A 400 W servo motor turns a robot's forearm through a small gear train. Design the gear on the motor's shaft. All distances are from the motor's mounting face.

The shaft is 14 mm thick with a 5 mm key; its shoulder is at 4 mm and its end at 19 mm, with an M5 thread for a retaining screw and an 18 mm washer. A plate with a 50 mm hole surrounds it up to 8 mm.

The idler that it drives has module 1, 36 teeth and a 20° pressure angle. Its teeth run from 10 to 20 mm, and its axis is 52 mm away. The room around the gear is 74 mm in diameter and ends at 26 mm.

Peak torque is 3.8 Nm, at up to 4,750 rpm, in grease. We have no gear grinder. 200 a year.

The centre distance fixes the teeth: 2 × 52 − 36 = 68. The tip diameter is 70 mm, which leaves 2 mm all round in the 74 mm room.

The teeth are 10 mm wide, like the idler's, and start 2 mm clear of the plate. A 26 mm hub reaches back through the plate's hole to the shaft's shoulder. The gear's front stands 1 mm past the shaft's end, so the washer clamps the gear and not the shaft. Over the keyway 3.7 mm of hub remains.

Peak tooth force is 3.8 / 0.034 = 112 N, light for this module; wear and noise at speed matter more. So the gear is 42CrMo4 bar, already quenched and tempered. The bore is ground first and the teeth are finish-hobbed on it last, to run true. Gas nitriding then hardens them without a quench that would distort them.

CAD program (CadQuery, mm):

```python
"""Roll pinion."""

import math
import cadquery as cq

KEYWAY_DEPTH = {3: 1.4, 4: 1.8, 5: 2.3, 6: 2.8, 8: 3.3}  # DIN 6885, in the hub
LEAD_IN = 0.5
BACKLASH = 0.05

# Motor shaft
shaft, key = 14, 5

# Gear and its hub
module, teeth, start, end = 1, 68, 10, 20
hub_diameter, hub_start = 26, 4
tip_diameter = module * (teeth + 2)


def polar(radius, angle):
    return radius * math.cos(math.radians(angle)), radius * math.sin(math.radians(angle))


def turned_blank():
    """The hub and the rim in one turned piece, with a chamfer on each square outer edge."""
    hub, rim, bore = hub_diameter / 2, tip_diameter / 2, shaft / 2
    return (
        cq.Workplane("XZ")
        .polyline([
            (bore + LEAD_IN, hub_start),
            (hub - LEAD_IN, hub_start),
            (hub, hub_start + LEAD_IN),
            (hub, start),
            (rim - LEAD_IN, start),
            (rim, start + LEAD_IN),
            (rim, end - LEAD_IN),
            (rim - LEAD_IN, end),
            (bore + LEAD_IN, end),
            (bore, end - LEAD_IN),
            (bore, hub_start + LEAD_IN),
        ])
        .close()
        .revolve(360, (0, 0), (0, 1))
    )


def tooth_spaces():
    """Involute teeth of 20 degrees, the first on +x."""
    pitch, pressure = module * teeth / 2, math.radians(20)
    base, root, tip = pitch * math.cos(pressure), pitch - 1.25 * module, pitch + 1.1 * module
    middle = (root + tip) / 2

    def flank(radius, side, k):
        roll = math.acos(min(base / radius, 1))
        half_tooth = (math.pi / 2 - BACKLASH) / teeth + math.tan(pressure) - pressure - math.tan(roll) + roll
        return polar(radius, 360 * k / teeth + 180 / teeth + side * (180 / teeth - math.degrees(half_tooth)))

    ring = cq.Workplane("XY", origin=(0, 0, start)).circle(tip + 1).moveTo(*flank(tip, -1, 0))
    for k in range(teeth):
        if k:
            ring = ring.lineTo(*flank(tip, -1, k))
        ring = (
            ring.threePointArc(flank(middle, -1, k), flank(root, -1, k))
            .lineTo(*flank(root, 1, k))
            .threePointArc(flank(middle, 1, k), flank(tip, 1, k))
        )
    return ring.close().extrude(end - start)


keyway_reach = shaft / 2 + KEYWAY_DEPTH[key]
keyway = cq.Workplane("XY", origin=(0, 0, hub_start)).box(
    keyway_reach, key, end - hub_start, centered=(False, True, False)
)

result = turned_blank().cut(tooth_spaces()).cut(keyway)
```
